Between a guide wheel and the aluminium floor of a welding carriage, something must set the height and pass on the clamping force.

- Distance from the top of the wheel's upper bearing to the floor's underside: 11 mm.
- An 8 mm axle passes through and clamps the stack with about 5 kN.
- The bearing's inner ring is 12.5 mm across and stands still. Its outer ring and the wheel's hub, 26 mm across and level with the bearing's top, must turn freely.
- The axle's bending, up to 17 N m, should be shared as far as possible.
- Dusty surroundings.
- Two per carriage, 600 a year.

This is a plain spacer with two different ends. At the bearing it may touch only the inner ring, so a collar 12 mm across and 1 mm high lifts the rest clear of the turning hub. Above the collar it widens to 16 mm. That gives about 120 mm² on the soft floor inside the chamfers, so 5 kN presses with some 42 MPa, and the broad foot resists the axle's tilting better than a 12 mm tube would.

The bore is 8.1 mm, which slides over the axle without driving. The load is mostly compression, so free-cutting steel is strong enough and turns quickly from bar. The 11 mm length sets the wheel's height, so both ends are faced square to the bore. Blackening is enough protection.

CAD program (build123d, mm):

```python
"""Wheel post."""

from build123d import *

LEAD_IN = 0.4  # chamfer on bores and shaft ends
VEE_Z = 10.5
FOOT_H = 42
BOTTOM = 77
WHEEL_RIM = 7
WHEEL_H = 17
WHEEL_Z = FOOT_H + VEE_Z - WHEEL_RIM / 2
WHEEL_TOP = WHEEL_Z + WHEEL_H
RING_D = 12
RING_BORE = 8.1
POST_H = BOTTOM - WHEEL_TOP


def contour(steps, inside=False):
    """(radius, z) along turned steps [z, (diameter, z), ...], with every outer corner chamfered."""
    way, z, points = -1 if inside else 1, steps[0], []
    sizes = [None, *(d for d, _ in steps[1:]), None]
    for k, (d, end) in enumerate(steps[1:], 1):
        rise = [LEAD_IN * 3 if other is None else way * (d - other) / 2 for other in (sizes[k - 1], sizes[k + 1])]
        first, last = (round(min(LEAD_IN, h / 3, (end - z) / 4), 1) if h > 0 and d else 0 for h in rise)
        points += [(d / 2 - way * first, z), (d / 2, z + first), (d / 2, end - last), (d / 2 - way * last, end)]
        z = end
    return list(dict.fromkeys(points))


def section(outside, inside=None):
    """Half the section of a turned piece about z."""
    bore = contour(inside, True) if inside else [(0, outside[0]), (0, outside[-1][1])]
    with BuildSketch(Plane.XZ, mode=Mode.PRIVATE) as half:
        Polygon(*contour(outside), *reversed(bore), align=None)
    return half.sketch


POST, POST_BORE = [0, (RING_D, 1), (16, POST_H)], [0, (RING_BORE, POST_H)]

with BuildPart() as post:
    revolve(section(POST, POST_BORE), Axis.Z)

result = post.part
```
